- One flange and half the barrel of a hose drum. It is bolted back to back with a second disc.
- Datum: axle, and the plane where the discs meet. Angles run anticlockwise from one cartridge bolt, seen from outside.
- M6 bolts: four on a 62 mm circle from 45 degrees (hub), four on a 287 mm circle from 0 (spring cartridge). A 31 mm spacer passes the centre.
- Cartridge: 303 mm across, 6.7 to 56.7 mm from the datum plane.
- Hose: 19 mm, first layer centred on radius 165, last on 203, out to 49.5 mm from the plane.
- The hose, with a fitting 25.4 mm across, enters from outside at radius 165, between 32 and 77 degrees, or alternatively -38 and 7. Edge guards are 1 mm thick.
- Hose clips: M6 on radius 174 at 131.5 and 143.5, or 83.5 and 95.5 degrees.
- Clear radius 260 mm. Torque 18 N m. Oily, wet. 2,000 a year.

One dished sheet serves as barrel, flange and housing for the cartridge. It is spun from 1.5 mm DC01 over a mandrel, which costs far less than draw dies at this volume, then drilled, milled and powder coated.

The dish is 307 mm across inside, 2 mm clear of the cartridge all round. Its outside, radius 155, carries the first layer of hose. The flange's inner face stands 50 mm from the datum plane, just beyond the last row.

Thin sheet needs help against hose pushing sideways: a ring rib 3.3 mm high, raised outward, and a rolled rim 8 mm thick that also spares hands. The rim ends at radius 246.

The corner at the dish's floor is 3 mm and its mouth 8 mm, which suits spinning.

Two curved cutouts, 28 mm wide, run 16 mm down the barrel wall. The fitting passes between the wall's cut edge and the flange's, which lie 23.8 mm apart along the radius and 16 mm along the axle. That is 28.7 mm bare and 25.9 mm with guards fitted, and the fitting needs 25.4 mm. Cutouts only 11 mm deep would leave 26.2 mm bare, but about 24 mm between the guards, and the fitting would stick.

CAD program (OpenSCAD, mm):

```openscad
// Far disc.

$fn = 96;

M6_HOLE = 6.6;
GUIDE_Z = 203.4;
DRUM_TURN = -13.5;
DISC_T = 1.5;
DISC_R = 246;
DISH_R = 153.5;
DISH_DEPTH = 50;
DISH_CORNER = 3;
DISH_MOUTH = 8;
RING_FROM = 209;
RING_CREST = 219;
RING_TO = 233;
RING_H = 4;
RING_BLEND = 12;
BEAD_R = 4;
CASE_BOLT_R = 143.5;
HUB_BOLT_R = 31;
HUB_BORE = 42;
LAYER_STEP = 19.3;
CROSSOVER = 45;
FIRST_LAYER = GUIDE_Z - 2 * LAYER_STEP;
ENTRY = -45;
LEAD_R = 194;
CLAMP_ANGLES = [203, 215];
CUTOUT_W = 28;
CUTOUT_ARC = 36;
CUTOUT_DEPTH = 16;  // down the barrel wall, so that the fitting passes between the edge guards
// degrees; the second of each is the alternative place for the hose's entry and its clips
CUTOUT_TURNS = [0, -70];
CLAMP_TURNS = [0, -48];
CLAMP_BOLT = 20;

function polar(r, angle) = r * [cos(angle), sin(angle)];

function unit(v) = v / norm(v);

function reverse(list) = [for (i = [len(list) - 1 : -1 : 0]) list[i]];

function arc(centre, r, from, to, step = 6) =
    let (n = ceil(abs(to - from) / step))
    [for (i = [0 : n]) centre + polar(r, from + (to - from) * i / n)];

// A rounded corner, on the inside of the wall or, given its thickness, on the outside.
function bend(before, corner, after, radius, thickness = 0) =
    let (
        a = unit(before - corner),
        b = unit(after - corner),
        half = acos(a * b) / 2,
        centre = corner + unit(a + b) * radius / sin(half),
        start = corner + a * radius / tan(half) - centre,
        from = atan2(start[1], start[0]),
        side = sign(cross(a, b))
    )
    arc(centre, radius - side * thickness, from, from - side * (180 - 2 * half));

HUB_BOLTS = [for (a = [45 : 90 : 315]) polar(HUB_BOLT_R, a)];
CASE_BOLTS = [for (a = [0 : 90 : 270]) polar(CASE_BOLT_R, a)];

// The dish, the flange with its ring rib, and the rolled rim.
module near_disc() {
    face = DISH_DEPTH + DISC_T;
    curl = BEAD_R - DISC_T;
    points = [
        [HUB_BORE / 2, DISC_T],
        [DISH_R, DISC_T],
        [DISH_R, face],
        [RING_FROM, face],
        [RING_CREST, face + RING_H],
        [RING_TO, face],
        [DISC_R - BEAD_R, face]
    ];
    radii = [DISH_CORNER, DISH_MOUTH, RING_BLEND, RING_BLEND, RING_BLEND];
    inside = [
        for (i = [0 : len(radii) - 1])
            each bend(points[i], points[i + 1], points[i + 2], radii[i])
    ];
    outside = [
        for (i = [0 : len(radii) - 1])
            each bend(points[i], points[i + 1], points[i + 2], radii[i], DISC_T)
    ];
    rim = [DISC_R - BEAD_R, face + curl];

    difference() {
        rotate_extrude($fn = 360)
            polygon(concat(
                [[HUB_BORE / 2, DISC_T]],
                inside,
                arc(rim, curl, -90, 150),
                arc(rim, BEAD_R, 150, -90),
                reverse(outside),
                [[HUB_BORE / 2, 0]]
            ));
        holes(concat(CASE_BOLTS, HUB_BOLTS));
    }
}

module holes(points) {
    for (p = points)
        translate([p[0], p[1], -DISH_DEPTH])
            cylinder(d = M6_HOLE, h = 3 * DISH_DEPTH);
}

CLAMP_HOLES = [
    for (turn = CLAMP_TURNS, a = CLAMP_ANGLES)
        polar(LEAD_R - CLAMP_BOLT, DRUM_TURN + turn - a)
];

module cutout(width = CUTOUT_W) {
    start = DRUM_TURN - ENTRY + (CROSSOVER - CUTOUT_ARC) / 2;
    end = start + CUTOUT_ARC;
    inner = FIRST_LAYER - width / 2;
    outer = FIRST_LAYER + width / 2;

    translate([0, 0, DISH_DEPTH - CUTOUT_DEPTH])
        linear_extrude(2 * CUTOUT_DEPTH)
            polygon(concat(
                arc([0, 0], outer, start, end, step = 1),
                arc(polar(FIRST_LAYER, end), width / 2, end, end + 180),
                arc([0, 0], inner, end, start, step = 1),
                arc(polar(FIRST_LAYER, start), width / 2, start + 180, start + 360)
            ));
}

difference() {
    near_disc();
    for (turn = CUTOUT_TURNS)
        rotate(turn)
            cutout();
    holes(CLAMP_HOLES);
}
```
